A gas cylinder trolley is tilted and pushed by two handles, one rising from each channel-shaped upright. Heights are from the floor.

- The channel is 54 mm wide inside, front to back, and ends at 515 mm. Its web's inner face is 195 mm from the trolley's middle.
- A cylinder reaches 160 mm from the middle, beside the channel; the handle must stay outside that.
- The handle leans back 5° in the channel and is fixed there.
- A crossbar joins it at about 800 mm.
- The hand holds a rubber grip with a 150 mm deep bore, its middle about 975 mm up, pointing back at the user and slightly upward.
- Pull: 300 N backward at each grip.
- Used in all weathers. Make 4,000 a year.

Between web and cylinder there are 35 mm, so I take 32 mm tube, with 2 mm wall in E355. The pull acts 460 mm above the channel: 138 Nm over 1,331 mm³ is 104 MPa, under a third of yield.

The long leg is 633 mm, of which 248 mm stands in the channel. At 5° of lean that depth carries the tube 22 mm from back to front. With its own 32 mm it spans the 54 mm space, so it meets the rear flange at the top and the front one at its foot. Welded there, the two contacts take the bending as a pair.

One mandrel bend of 73° at 64 mm radius, two diameters, turns the tube toward the user. With the lean, the arm ends up about 12° above level. It is 162 mm long, which leaves 12 mm between grip and bend.

CAD program (CadQuery, mm):

```python
"""Handle, drawn lying flat. The origin is the middle of its foot, 268 mm above the floor on the trolley;
the leg runs along +Y, which is up the channel, and the arm bends toward +X, the user's side."""

import math

import cadquery as cq

TUBE_D, TUBE_WALL, HANDLE_R = 32, 2, 64
HANDLE_BEND = 73
HANDLE_LEG = 633
HANDLE_ARM = 162

bend = math.radians(HANDLE_BEND)

path = (
    cq.Workplane("XY")
    .lineTo(0, HANDLE_LEG)
    .tangentArcPoint((HANDLE_R * (1 - math.cos(bend)), HANDLE_R * math.sin(bend)))
    .polarLine(HANDLE_ARM, 90 - HANDLE_BEND)
    .wire()
)

result = (
    cq.Workplane("XZ")
    .circle(TUBE_D / 2)
    .circle(TUBE_D / 2 - TUBE_WALL)
    .sweep(path)
)
```
